White, dry goods of up to 500 g are lifted by this bellows suction cup, nominal 25 mm at the lip, at -60 to -80 kPa, with twice the load as holding force and no black marks left behind. Its metal fitting has a 6.2 mm stem, 10.4 mm long between a hexagon above and a 9.3 mm flange below; the flange is 2.4 mm high, and its lower 1.5 mm taper to 4.4 mm. A lock ring 4 mm high, with a 10.4 mm bore and a 9.6 mm rib 1.1 to 1.5 mm above its lower face, surrounds the neck in use and must find room on the bare stem under the hexagon when a worn cup is changed; the yearly need is 20,000.

Translucent silicone has no carbon black to rub off, so it is the compound, transfer moulded over a solid core. Inside its land the 24 mm lip is 23.5 mm: 434 mm² x 0.06 = 26 N, half of which is well over twice 4.9 N.

The ring needs 4 mm of the stem, so the neck covers only 6 mm of it and no hexagon bears on its top. The pocket therefore has a conical floor under the flange, which holds it both ways. The bore is 5.6 mm and seals by its squeeze on the stem. The 9.2 mm collar swells to 9.6 mm there and fills the rib, which catches under three lugs.

Three crests of 24.5 mm stand at an 8.6 mm pitch. The flanks are 1.2 mm and the waists about 2 mm thick, against caving in. Off the core the rubber stretches by 128%.

The part in build123d (millimetres):

```python
"""Cup 25."""

import math
from typing import NamedTuple
from build123d import *

class Thread(NamedTuple):
    d: float
    pitch: float
    relief: float  # diameter of the undercut that keeps the gasket
    gasket: float  # the gasket's outside diameter, thickness and edge radius
    gasket_t: float
    gasket_r: float
    gasket_bore: float  # of its steel core, which clears the thread
    gasket_lip: float  # bore of the thin rubber lip that keeps it in the undercut


class Adapter(NamedTuple):
    """From the cup's end up: flange, stem, hexagon, undercut, thread."""
    thread: Thread
    bore: float
    flange: float
    flange_h: float
    tip: float  # a cone under the flange enters the neck with this end, and opens it
    nose_h: float
    stem: float
    stem_h: float
    flats: float
    corners: float  # the hexagon's corners are turned to this diameter
    hex_foot: float  # diameter at which the hexagon's lower bevel starts
    hex_h: float
    relief_h: float
    thread_h: float  # with the undercut

    @property
    def hex_z(self):
        return self.flange_h + self.stem_h

    @property
    def seat_z(self):
        return self.hex_z + self.hex_h

    @property
    def length(self):
        return self.seat_z + self.thread_h


class Ring(NamedTuple):
    d: float
    h: float
    bevel: float
    bore: float
    rib: float  # bore and height of the inner step that catches under the cup's lugs
    rib_h: float

    @property
    def bore_z(self):
        """The rib flares to the bore at 45 degrees, so that fingers can lift the ring over the lugs."""
        return self.rib_h + (self.bore - self.rib) / 2


M6 = Thread(d=6, pitch=1, relief=4.7, gasket=10.6, gasket_t=1.2, gasket_r=0.3, gasket_bore=6.7, gasket_lip=5.3)  # lip
ADAPTER_M6 = Adapter(M6, flats=12, corners=13.5, hex_foot=13, hex_h=7, relief_h=1.5, thread_h=8, bore=3, stem=6.2, stem_h=10.4,
                     flange=9.3,
                     flange_h=2.4, tip=4.4, nose_h=1.5)
RING_LARGE = Ring(d=13.6, h=4, bevel=0.8, bore=10.4, rib=9.6, rib_h=1.5)  # rib


class Neck(NamedTuple):
    d: float
    bore: float  # as moulded: about a tenth under the stem, which it seals on
    grip: float  # length of that bore
    pocket: float  # room under it for the flange or barb that holds the cup
    floor: float = 0  # depth of a conical floor in that room, where the neck's top has no hexagon to bear on or a thin waist lies under it
    mouth: float = 0.55  # lead-in chamfer
    top_r: float = 0.5
    collar: float = 0  # the lock ring's seat; a plain neck has none
    collar_h: float = 0
    lugs: float = 0  # diameter over the collar's lugs
    taper: float = 0  # by which the collar thins from its lugs to its top

    @property
    def top_d(self):
        return self.collar - self.taper if self.collar else self.d


class Cup(NamedTuple):
    """Outside diameters, and heights above the lip."""
    lip: float
    throat: float  # the waist next to the lip
    throat_z: float
    waist: float
    root_r: float  # radius in a waist
    crests: int
    crest: float
    crest_z: float  # of the lowest crest
    pitch: float
    crown_r: float  # radius on a crest
    neck: Neck
    neck_z: float
    height: float
    wall: float
    roof_z: float  # where the bellows' inside ends
    land: float = 0.25  # the lip tapers to its edge, and stands on a land of this width
    fold_r: float = 0.25  # radius inside a crest
    hoop_r: float = 0  # a tight radius inside each waist, which thickens it into a hoop
    band: float = 0  # straight land on a crest
    bead: float = 0  # how far a crest's rim stands out of its flanks
    tuck: tuple = ()  # diameter and height of a last waist right under the neck


FLANGE_PLAY = 0.2
POCKET_M6 = ADAPTER_M6.flange + FLANGE_PLAY
BORE_M6 = 5.6
NECK_25 = Neck(11.6, BORE_M6, 6, POCKET_M6, floor=2.2, mouth=0.4,  # its pocket holds the M6 flange both ways
               collar=9.2, collar_h=RING_LARGE.h, lugs=10.1, taper=0.5)
CUP_25 = Cup(lip=24, throat=13.8, throat_z=4.1, waist=14.2, root_r=1, crests=3, crest=24.5, crest_z=8.4, pitch=8.6,
             crown_r=0.4, band=0.8, neck=NECK_25, neck_z=30.2, height=37.6,
             wall=1.2, hoop_r=1.2, roof_z=28)
LIP_EDGE = 0.4  # height of the lip's edge
POCKET_R = 0.4  # on the pocket's corners, over which the waists are stripped
BEAD_BLEND_R, BEAD_RISE = 0.8, 0.05  # the hollow between a bead and its flank, and by how much it clears the bead
SHOULDER_R = 0.5  # where the shoulder meets the neck
TUCK_R, HEEL_R = 0.4, 0.9  # in the waist under a neck, and on the neck's lower edge
STEP_R = 0.5  # on the neck's step
LUGS, LUG_ARC = 3, 56
LUG_Z = RING_LARGE.rib_h  # where a lug starts, above the neck's step
LUG_LAND, LUG_DEPTH = 0.2, 0.8
LUG_RAMP = 30  # degrees to the axis


def heading(a, b):
    """Direction of the straight that runs tangent from bend a to bend b."""
    dr, dz = b[0] - a[0], b[1] - a[1]
    return math.atan2(dz, dr) - math.asin((b[2] - a[2]) / math.hypot(dr, dz))


def rubber_section(bends):
    """A half section of straights and tangent arcs, closed along the axis.
    A bend is (r, z, radius): its centre, and a radius that is + round a crest, - in a waist and 0 at a corner."""
    bends = [(0, bends[0][1], 0), *bends, (0, bends[-1][1], 0)]
    with BuildSketch(Plane.XZ) as half:
        with BuildLine():
            before = None
            for a, b in zip(bends, bends[1:]):
                way = heading(a, b)
                straight = Line(*[(r + radius * math.sin(way), z - radius * math.cos(way)) for r, z, radius in (a, b)])
                if a[2]:
                    TangentArc(before @ 1, straight @ 0, tangent=before % 1)
                before = straight
            Line(bends[-1][:2], bends[0][:2])
        make_face()
    return half.sketch


def turned_section(corners, rounded=()):
    """A half section through corners (diameter, z); rounded lists (corner, radius)."""
    with BuildSketch(Plane.XZ) as half:
        with BuildLine():
            Polyline([(d / 2, z) for d, z in corners], close=True)
        make_face()
        for (d, z), radius in rounded:
            fillet(half.vertices().sort_by_distance((d / 2, z, 0))[0], radius)
    return half.sketch


def waists(cup):
    """The bends between the crests, from the one next to the lip to the one under the neck."""
    between = [(cup.waist, cup.crest_z + (k - 0.5) * cup.pitch, cup.root_r) for k in range(1, cup.crests)]
    last = (*cup.tuck, TUCK_R) if cup.tuck else (cup.neck.d, cup.neck_z, SHOULDER_R)
    return [(d / 2 + radius, z, -radius) for d, z, radius in [(cup.throat, cup.throat_z, cup.root_r), *between, last]]


def crest(cup, z):
    """The bends of the crest at height z: round, with a straight band, or with a bead."""
    crown = [(cup.crest / 2 - cup.crown_r, z + side * cup.band / 2, cup.crown_r) for side in ((-1, 1) if cup.band else (0,))]
    if not cup.bead:
        return crown
    under, over = [(cup.crest / 2 - cup.bead, z + side * (cup.crown_r + BEAD_RISE + BEAD_BLEND_R), -BEAD_BLEND_R) for side in (-1, 1)]
    return [under, *crown, over]


def flank_slope(cup, z, waist):
    """The angle at which the flank runs from that waist to the crest at z."""
    r, waist_z, radius = waist
    return heading((r, z - abs(z - waist_z), radius), crest(cup, z)[0])


def fold_reach(cup, z, waist):
    """How far out the bend inside the crest at z may lie, if the flank toward that waist keeps its wall."""
    r, waist_z, radius = waist
    slope = flank_slope(cup, z, waist)
    return r + (abs(z - waist_z) * math.cos(slope) + radius - cup.wall - cup.fold_r) / math.sin(slope)


def waist_inside(cup, z, waist):
    """The bend inside a waist next to the crest at z: at one wall's distance, or where the flanks run on into a hoop."""
    r, waist_z, radius = waist
    even = cup.wall - radius
    inside = cup.hoop_r or even
    return r - (even - inside) / math.sin(flank_slope(cup, z, waist)), waist_z, -inside


def cup_outside(cup):
    """Lip, folds, shoulder, neck and collar."""
    neck, top = cup.neck, cup.height
    throat, *upper = waists(cup)
    bends = [(cup.lip / 2, 0, 0), (cup.lip / 2, LIP_EDGE, 0), throat]
    for k, waist in enumerate(upper):
        bends += [*crest(cup, cup.crest_z + k * cup.pitch), waist]
    if cup.tuck:
        bends += [(neck.d / 2 - HEEL_R, cup.neck_z, HEEL_R)]
    if neck.collar:
        step_z = top - neck.collar_h
        bends += [(neck.d / 2 - STEP_R, step_z - STEP_R, STEP_R), (neck.collar / 2, step_z, 0)]
    if neck.taper:
        bends += [(neck.collar / 2, step_z + LUG_Z + LUG_LAND, 0)]
    bends += [(neck.top_d / 2 - neck.top_r, top - neck.top_r, neck.top_r), (neck.bore / 2, top, 0)]
    return rubber_section(bends)


def cup_inside(cup):
    """The air space: from the lip's land it follows the folds at one wall's distance, then narrows to pocket and neck bore."""
    neck, top, outer = cup.neck, cup.height, waists(cup)
    bends = [(cup.lip / 2 - cup.land, 0, 0)]
    for k in range(cup.crests):
        z = cup.crest_z + k * cup.pitch
        bends += [waist_inside(cup, z, outer[k]), (min(fold_reach(cup, z, waist) for waist in outer[k:k + 2]), z, cup.fold_r)]
    if cup.tuck and not neck.floor:
        bends += [waist_inside(cup, z, outer[-1])]
    catch_z = top - neck.grip
    if neck.floor:
        bends += [(neck.bore / 2 + POCKET_R, cup.roof_z, -POCKET_R), (neck.bore / 2, catch_z - neck.floor, 0),
                  (neck.pocket / 2 - POCKET_R, catch_z - neck.floor / 4, POCKET_R)]
    else:
        heel = POCKET_R if cup.tuck and cup.tuck[0] - 2 * cup.wall < neck.pocket else -POCKET_R
        bends += [(neck.pocket / 2 - heel, cup.roof_z, heel)]
    bends += [(neck.pocket / 2 - POCKET_R, catch_z - POCKET_R, POCKET_R), (neck.bore / 2, catch_z, 0),
              (neck.bore / 2, top - neck.mouth, 0), (neck.bore / 2 + neck.mouth, top, 0)]
    return rubber_section(bends)


def lug_section(cup):
    """A 45 degree catch beneath and a ramp on top for the lock ring; its root lies within the collar's wall."""
    neck = cup.neck
    z, root = cup.height - neck.collar_h + LUG_Z + (neck.lugs - neck.collar) / 2, neck.lugs - 2 * LUG_DEPTH
    ramp_h = LUG_DEPTH / math.tan(math.radians(LUG_RAMP))
    return turned_section([(root, z - LUG_DEPTH), (neck.lugs, z), (neck.lugs, z + LUG_LAND), (root, z + LUG_LAND + ramp_h)])


cup = CUP_25
hollow = True

with BuildPart() as part:
    revolve(cup_outside(cup), Axis.Z)
    if cup.neck.lugs:
        lug = revolve(lug_section(cup), Axis.Z, LUG_ARC, mode=Mode.PRIVATE)
        with PolarLocations(0, LUGS, start_angle=-LUG_ARC / 2):
            add(lug)
    if hollow:
        revolve(cup_inside(cup), Axis.Z, mode=Mode.SUBTRACT)

result = part.part
```
